A slow timer in a pool cleaner needs three identical step-down gears in each of two gearboxes, 300,000 gears a year. They run wet and ungreased, at 44 rpm or less.

Two fixed 4 mm stainless pins stand 22 mm apart. The gears stack on them alternately, each 5 mm higher than the one before. On each pin the next wheel sits 10 mm above the last, on a loose washer 0.8 mm thick and 9 mm across.

The first gear is driven by a 20-tooth pinion, module 0.8, profile shift +0.35, whose axis is 26 mm from its pin. Each gear drives the next. The third drives a cam wheel of 45 teeth, module 0.8, shift −0.35, on the other pin. From each gear to the next wheel the motion must slow 4.5 times. The last gear passes about 0.15 N m while the cam lifts.

The 26 mm and 22 mm centres at module 0.8 settle the teeth: a 45-tooth wheel below and a 10-tooth pinion above, moulded as one piece. Ten teeth would be heavily undercut, so the pinion has a profile shift of +0.35. The wheel has −0.35, which keeps the centres where they are.

Height follows from the stack. The wheel is 4 mm thick, the pinion runs up to 9.0 mm, and a small hub ends at 9.2. With the 0.8 mm washer on it, the next wheel on that pin stands exactly 10 mm higher, and the washer rubs on the hub and not on the teeth.

Acetal runs on steel pins in water without grease. The bore is 4.2 mm, a free fit. A recess leaves a 2.2 mm web inside the rim, so the wheel cools evenly and stays round. Injection moulding forms all teeth at once.

CAD program (build123d, mm):

```python
"""Timer gear. The underside of its wheel lies at z = 0; the next wheel on the pin stands on a washer on its hub."""

import math
from build123d import *

TIMER_MODULE = 0.8
TIMER_WHEEL = 45
TIMER_PINION = 10
TIMER_SHIFT = 0.35
TIMER_STEP = 5
WASHER_THICK = 0.8
PIN_D = 4
PIN_BORE = PIN_D + 0.2


def slope(degrees):
    return math.tan(math.radians(degrees))


def oblong(u0, u1, v0, v1, radius=0):
    return [(u0, v0, radius), (u1, v0, radius), (u1, v1, radius), (u0, v1, radius)]


def contour(points, inset=0.0):
    """A closed outline through corners (u, v) or (u, v, radius), moved inward by inset."""
    spots = [Vector(p[0], p[1]) for p in points]
    hand = math.copysign(1, sum(a.cross(b).Z for a, b in zip(spots, spots[1:] + spots[:1])))
    corners = []
    for k, here in enumerate(spots):
        come, go = (here - spots[k - 1]).normalized(), (spots[(k + 1) % len(spots)] - here).normalized()
        left = [Vector(-way.Y, way.X) * hand for way in (come, go)]
        here = here + (left[0] + left[1]) * (inset / (1 + come.dot(go)))
        if len(points[k]) > 2 and points[k][2]:
            radius = max(points[k][2] - inset * math.copysign(1, come.cross(go).Z * hand), 0.3)
            half = math.acos(come.dot(go)) / 2
            run = radius * math.tan(half)
            corners.append((here - come * run, here + (go - come).normalized() * radius * (1 / math.cos(half) - 1), here + go * run))
        else:
            corners.append((here,))
    edges = []
    for corner, following in zip(corners, corners[1:] + corners[:1]):
        if len(corner) > 1:
            edges.append(Edge.make_three_point_arc(*corner))
        edges.append(Edge.make_line(corner[-1], following[0]))
    return Wire(edges)


def turned(profile, axis="Z", at=(0, 0), inset=0.0):
    """A profile of (radius, height) or (radius, height, corner radius), revolved about an axis through at."""
    solid = Solid.revolve(Face(Plane.XZ * contour(profile, inset)), 360, Axis.Z)
    place = {"Z": Pos(at[0], at[1], 0), "X": Pos(0, at[0], at[1]) * Rot(0, 90, 0), "Y": Pos(at[0], 0, at[1]) * Rot(-90, 0, 0)}
    return solid.moved(place[axis])


def peg(d, start, end, axis="Z", at=(0, 0), draft=0.0):
    """A round boss or hole, d across at start; with draft it narrows toward end."""
    return turned([(0, start), (d / 2, start), (d / 2 - abs(end - start) * slope(draft), end), (0, end)], axis, at)


def polar(radius, degrees):
    return radius * math.cos(math.radians(degrees)), radius * math.sin(math.radians(degrees))


def involute(module, teeth, shift, backlash):
    """One flank as (radius, angle from the tooth's middle), root to tip."""
    pitch, pressure = module * teeth / 2, math.radians(20)
    base, root, tip = pitch * math.cos(pressure), pitch - module * (1.25 - shift), pitch + module * (1 + shift)
    half = (module * (math.pi / 2 + 2 * shift * math.tan(pressure)) - backlash) / 2 / pitch + math.tan(pressure) - pressure
    start = max(root, base)
    flank = [(r, half - math.tan(a := math.acos(base / r)) + a) for r in (start, (start + tip) / 2, tip)]
    return ([(root, half)] if root < base else []) + flank


def toothed(flank, teeth, turn=0.0):
    """A wheel's outline from one flank; a tooth points along X, turned on by so many pitches."""
    def spot(k, way, r, angle):
        return Vector(*polar(r, (k + turn) * 360 / teeth + way * math.degrees(angle)))
    edges = []
    for k in range(teeth):
        up, down = [spot(k, -1, *p) for p in flank], [spot(k, 1, *p) for p in flank]
        edges += [Edge.make_line(up[0], up[1])] * (len(flank) > 3) + [Edge.make_three_point_arc(*up[-3:]), Edge.make_line(up[-1], down[-1])]
        edges += [Edge.make_three_point_arc(*down[:-4:-1])] + [Edge.make_line(down[1], down[0])] * (len(flank) > 3)
        edges.append(Edge.make_line(down[0], spot(k + 1, -1, *flank[0])))
    return Wire(edges)


def spur(module, teeth, start, end, shift=0.0, turn=0.0, draft=0.0):
    flank = involute(module, teeth, shift, 0.1 * module)
    outline = toothed(flank, teeth, turn).moved(Pos(0, 0, start))
    if not draft:
        return Solid.extrude(Face(outline), (0, 0, end - start))
    less = abs(end - start) * slope(draft)
    return Solid.make_loft([outline, toothed([(r - less, angle - less / r) for r, angle in flank], teeth, turn).moved(Pos(0, 0, end))], ruled=True)


top = 2 * TIMER_STEP - WASHER_THICK
with BuildPart() as part:
    add(spur(TIMER_MODULE, TIMER_WHEEL, 0, 4, -TIMER_SHIFT))
    add(turned(oblong(5.6, 14.6, 2.2, 5)), mode=Mode.SUBTRACT)
    add(spur(TIMER_MODULE, TIMER_PINION, 4, top - 0.2, TIMER_SHIFT, 0.5))
    add(peg(6.4, top - 0.2, top))
    add(peg(PIN_BORE, -1, 11), mode=Mode.SUBTRACT)

result = part.part
```
